When a guest opens a delivery robot's compartment, soup may drip on the metal deck in front of it. Behind lie door bearings and cables. A low barrier across the deck keeps the drips at the front, where a cloth reaches.

Datum: centre of the deck, top face; front is −y.

- Deck: flat aluminium, 440 mm square, corner radius 55. The barrier must reach from edge to edge.
- Trim screws: tips up to 4.5 mm proud at (±90,−187), 4 mm across.
- Plugs in the deck, 13 mm across, at (±40,−160) and (±120,−160).
- Door links sweep across, 7 mm above the deck. The heads of their pins, 9 mm across, hang to 2.2 mm above it; over the deck they stay ahead of y = −188.
- No holes may be added to the deck.
- Hot food, fat, daily disinfectant; wiped by hand.
- Two per robot, 2,000 a year.

The barrier has to seal along its whole foot, stay under moving links and leave a cloth nothing to catch on. A soft strip does this better than a bent metal edge, which would need sealant and could cut a finger. EPDM stands hot water and disinfectant; fat swells it in time, so it has to be wiped off and the strip renewed now and then. Its section is the same all along, so it is extruded and cut to length.

It is 6 mm wide, which gives a flat foot for adhesive tape and fits between the screw tips and the plugs. It is 4 mm high, and the links pass 3 mm above it. Their pin heads hang lower than its crest, but pass in front of it and about 2.5 mm beyond its ends, so it must not be cut longer or set further forward. The upper edges slope at 45° to a 2 mm crest, so a cloth runs over them. Below them the sides stand upright for 2 mm, and dirt can collect where they meet the deck, so the cloth has to be drawn along there too.

At y = −180 the deck's rounded corners leave about 434 mm, and the strip is cut to that length.

CAD program (CadQuery, mm):

```python
"""Deck rim. What drips in front of an open compartment stays ahead of it, where a cloth reaches.

Drawn on end: z runs along the strip, y is up, and the origin is the middle of its foot, which lies at (0, -180) on the deck.
"""

import cadquery as cq

RIM = [(-3, 0), (3, 0), (3, 2), (1, 4), (-1, 4), (-3, 2)]
RIM_HALF = 217

rim = cq.Workplane("XY").polyline(RIM).close().extrude(RIM_HALF, both=True)

result = rim
```
